This part joins a stepping motor's rotor to a ball screw and passes on 0.7 N m and 330 N of thrust either way. From its front end, one bearing of 8 mm bore covers 0 to 7 mm and a second 34.4 to 41.4 mm; both have inner rings 12.5 mm across outside, and both are clamped endwise against this part. The rotor pack, 25 mm long with an 11 mm bore, ends at 32.5 mm. Its sheets have a tab just under 2 mm wide that reaches in to 4.7 mm from the axis, and its ring magnets must not be bridged by magnetic material. The screw enters from the front with a pilot of 5.99 mm, 6 mm long, followed by a knurl of 5.05 mm that ends at 18 mm. The air gap outside the rotor is only 0.05 mm, so everything must run true. 2,000 are made a year.

A magnetic shaft would short the magnets, so it is turned in stainless 303, which also machines well.

The rotor seat is 10.96 mm across and gives the pack 0.04 mm for glue. It ends at a 12.5 mm collar, which stops the pack and bears only on the rear bearing's inner ring. The seat's front shoulder does the same for the front bearing, so thrust passes in both directions.

A keyway 2 mm wide has its floor 4.5 mm from the axis. It runs straight through seat and collar but clears the journals, whose radius is 4 mm.

The front bore is 6 mm for 7 mm, then 5 mm down to 21 mm. The pilot centres the screw under the front bearing, where the wall is 1 mm, and 0.85 mm at the grinding relief. The knurl grips behind it, so torque doesn't pass through that wall.

The bores, front journal and rotor seat are cut in one chucking. Both journals are then ground to 8.004 mm for a light press fit, with the rear end on a 60° centre.

The model, in CadQuery:

```python
"""Rotor shaft. z runs from its nose toward the rear."""

import math
import cadquery as cq

EDGE = 0.3
DRILL_POINT = 140
BASE_L = 205
PILOT_H = 2
JOURNAL_D = 6
STUB_D = 5
STUB_L = 18
STUB_PILOT_L = 6
MOTOR_BEARING = (8, 22, 7, 12.5)  # 608: a quarter of its static rating of 1.37 kN bears the peak thrust
SHAFT_D, BEARING_D, BEARING_W, COLLAR_D = MOTOR_BEARING
FRONT_BELL_H = 8
STACK_L = 29.5
STACK_Y = BASE_L + FRONT_BELL_H
REAR_Y = STACK_Y + STACK_L
PILOT_Z = FRONT_BELL_H + PILOT_H
FRONT_SEAT_Z = 6.5
REAR_SEAT_Z = 7
SHEET_T = 0.5
ROTOR_BORE, ROTOR_PLAY, ROTOR_SHEETS = 11, 0.04, 11  # sheets in each of four stacks
KEY_W = 2
KEYWAY_X = 4.5
MAGNET_T = 1
SPACER_T = 1
ROTOR_STACK = ROTOR_SHEETS * SHEET_T
ROTOR_SET = 2 * ROTOR_STACK + MAGNET_T
ROTOR_L = 2 * ROTOR_SET + SPACER_T
RING_Y = BASE_L - PILOT_H
RING_FLANGE_T = 1.3
RELIEF_W = 1
RING_TRAVEL = 0.3
RING_NOSE_L = PILOT_Z - FRONT_SEAT_Z + RING_TRAVEL
RING_L = RING_NOSE_L + RING_FLANGE_T
FRONT_BEARING_Y, REAR_BEARING_Y = RING_Y + RING_L, REAR_Y + REAR_SEAT_Z - BEARING_W
ROTOR_GAP, UNDERCUT_D = 0.5, 7.7  # the rotor's gap to the front bearing; reliefs at the shoulders
ROTOR_Y = FRONT_BEARING_Y + BEARING_W + ROTOR_GAP
JOURNAL_PRESS = 0.004  # the middle of k5
PILOT_DEPTH, SHAFT_BORE_DEPTH, CENTRE_DEPTH = STUB_PILOT_L + 1, STUB_L + 3, 2
SHAFT_Y = FRONT_BEARING_Y
SHAFT_COLLAR_Z, SHAFT_TAIL_Z = ROTOR_Y + ROTOR_L - SHAFT_Y, REAR_BEARING_Y - SHAFT_Y
SHAFT_L = SHAFT_TAIL_Z + BEARING_W


def lean(height, draft):
    return height * math.tan(math.radians(draft))


def turned(*profile):
    """A solid of revolution about z from (diameter, z) corners."""
    return (
        cq.Workplane("XZ")
        .polyline([(d / 2, z) for d, z in profile])
        .close()
        .revolve(360, (0, 0, 0), (0, 1, 0))
    )


def drilled(d, depth):
    """A blind hole with its drill point, running up from z = 0."""
    return turned((0, 0), (d, 0), (d, depth), (0, depth + lean(d / 2, 90 - DRILL_POINT / 2)))


seat, journal = ROTOR_BORE - ROTOR_PLAY, SHAFT_D + JOURNAL_PRESS
shaft = turned(
    (0, 0), (journal - 2 * EDGE, 0), (journal, EDGE), (journal, BEARING_W - RELIEF_W),  # front journal
    (UNDERCUT_D, BEARING_W - RELIEF_W), (UNDERCUT_D, BEARING_W),
    (seat - 2 * EDGE, BEARING_W), (seat, BEARING_W + EDGE), (seat, SHAFT_COLLAR_Z),  # the stacks are bonded on here
    (COLLAR_D, SHAFT_COLLAR_Z), (COLLAR_D, SHAFT_TAIL_Z),
    (UNDERCUT_D, SHAFT_TAIL_Z), (UNDERCUT_D, SHAFT_TAIL_Z + RELIEF_W),
    (journal, SHAFT_TAIL_Z + RELIEF_W), (journal, SHAFT_L - EDGE), (journal - 2 * EDGE, SHAFT_L), (0, SHAFT_L))  # rear journal

keyway = (
    cq.Workplane("XY")
    .box(COLLAR_D / 2, KEY_W, SHAFT_L, centered=(False, True, False))
    .translate((KEYWAY_X, 0, 0))
)
shaft = shaft.cut(keyway)

# reamed for the screw's pilot and knurl
shaft = (
    shaft.cut(drilled(STUB_D, SHAFT_BORE_DEPTH))
    .cut(drilled(JOURNAL_D, PILOT_DEPTH))
    .cut(turned((0, 0), (JOURNAL_D + 2 * EDGE, 0), (JOURNAL_D, EDGE), (0, EDGE)))
)

# centre hole, 60 degrees
shaft = shaft.cut(turned((0, SHAFT_L - CENTRE_DEPTH), (2 * lean(CENTRE_DEPTH, 30), SHAFT_L), (0, SHAFT_L)))

result = shaft
```
